A robot's shoulder must find its zero position. An inductive sensor with 1.5 mm range looks up from the fixed base, 59 mm behind the shoulder axis. Its face lies 12.8 mm below the underside of the swinging arm. When the arm points forward, a steel target must pass over it with a 0.8 mm gap.

The arm itself ends 47 mm behind the axis, so it can't carry the target there. Please design the piece that does. It turns with the arm.

Around the axis stands a Ø90 reducer that must not be touched. In front of the axis the arm's underside offers three M3 threads at 50 mm radius (0° and ±48° from straight ahead) and two 4 mm dowel holes at 50.5 mm radius (±24°). The base's top is 21 mm below the arm.

Loads are only the piece's own inertia. We build 1,200 robots a year.

The fixings are in front of the axis and the target is behind it, so the piece has to go round the reducer. A ring does that and can be turned from 6061 tube. Its 91 mm bore clears the reducer by 0.5 mm all round, and its 125 mm rim reaches past the sensor's radius.

Only a pad at the front touches the arm. The mill lowers the rest by 2.5 mm, so one small face sets the height. One dowel sits in a round hole. The other sits in a slot that points at the first, so their spacing may vary while the angle stays fixed. The M3 heads are sunk into the underside.

The target is the head of a steel M3 screw in the 5 mm rim. The ring's underside is 9 mm below the arm and the head stands 3 mm proud, which leaves the 0.8 mm gap. The aluminium beside it is 3.8 mm from the sensor, outside its range.

CAD program (FreeCAD, mm):

```python
"""Shoulder disc. Dowelled and screwed under the arm by its pad, clear of the reducer; it carries the origin target.

The program's origin is on the shoulder axis at the disc's underside, 9 mm below the arm's; x points forward along the arm, z up.
DISC.z and ARM_Z are heights above the foot of the robot's base.
"""

import math
import FreeCAD as App
import Part
from FreeCAD import Vector

FIT = 0.02
LEAD_IN = 0.5
CLEAR = {3: 3.4, 4: 4.5, 5: 5.5, 6: 6.6, 8: 9, 10: 11}
HEAD_BORE = 6
HEAD_DEPTH = 3.3
DOWEL = 4
DOWEL_DEPTH = 7


class DOWEL_SLOT:  # the first dowel, in its round hole, locates; the second clocks in a slot that points at it
    wide = DOWEL + FIT
    travel = 2


def polar(r, angle):
    t = math.radians(angle)
    return (r * math.cos(t), r * math.sin(t))


class DISC:
    d = 125
    step = 110
    bore = 91
    z = 216
    rim = 5
    high = 6.5
    target = 59


class DISC_PAD:  # the disc's seat under the arm
    x = 24
    screws = [polar(50, turn) for turn in (-48, 0, 48)]
    dowels = [polar(50.5, turn) for turn in (-24, 24)]


ARM_Z = 225
UP = Vector(0, 0, 1)
DOWN = Vector(0, 0, -1)


def hole(d, depth, place, into=DOWN):
    return Part.makeCylinder(d / 2, depth, place, into)


def seat(d, depth, place):
    """A bore with its lead-in."""
    lead_in = Part.makeCone(d / 2 + LEAD_IN, d / 2, LEAD_IN, place, DOWN)
    return hole(d, depth, place).fuse(lead_in)


def slot_outline(place, r):
    """A slot along y, with ends of radius r."""
    h = DOWEL_SLOT.travel / 2
    a, b = place + Vector(r, -h, 0), place + Vector(r, h, 0)
    c, d = place + Vector(-r, h, 0), place + Vector(-r, -h, 0)
    return Part.Wire([
        Part.LineSegment(a, b).toShape(),
        Part.Arc(b, place + Vector(0, h + r, 0), c).toShape(),
        Part.LineSegment(c, d).toShape(),
        Part.Arc(d, place + Vector(0, -h - r, 0), a).toShape(),
    ])


def dowel_slot(place):
    """Along y, with its lead-in."""
    r = DOWEL_SLOT.wide / 2
    slot = Part.Face(slot_outline(place, r)).extrude(DOWN * DOWEL_DEPTH)
    lead_in = Part.makeLoft([slot_outline(place + DOWN * LEAD_IN, r), slot_outline(place, r + LEAD_IN)], True, True)
    return slot.fuse(lead_in)


def head_hole(depth, place, head=HEAD_DEPTH):
    """Up from a face that looks down."""
    return hole(CLEAR[3], depth, place, UP).fuse(hole(HEAD_BORE, head, place, UP))


def half_section(points):
    """A turned piece's outline as (radius, z)."""
    corners = [Vector(r, 0, z) for r, z in points]
    return Part.Face(Part.makePolygon(corners + corners[:1]))


d, bore, c, top = DISC, DISC.bore / 2, LEAD_IN, ARM_Z - DISC.z
outline = half_section([(bore + c, 0), (d.d / 2 - c, 0), (d.d / 2, c), (d.d / 2, d.rim - c), (d.d / 2 - c, d.rim), (d.step / 2, d.rim), (d.step / 2, top), (bore, top), (bore, c)])
part = outline.revolve(Vector(0, 0, 0), UP, 360)
part = part.cut(Part.makeBox(d.d, d.d, top, Vector(DISC_PAD.x - d.d, -d.d / 2, d.high)))
part = part.cut(hole(3, d.rim, Vector(-d.target, 0, d.rim)))
part = part.cut(seat(DOWEL, DOWEL_DEPTH, Vector(*DISC_PAD.dowels[0], top)))
part = part.cut(dowel_slot(Vector(*DISC_PAD.dowels[1], top)))
for x, y in DISC_PAD.screws:
    part = part.cut(head_hole(top, Vector(x, y, 0)))

result = part.removeSplitter()
Part.show(result)
```
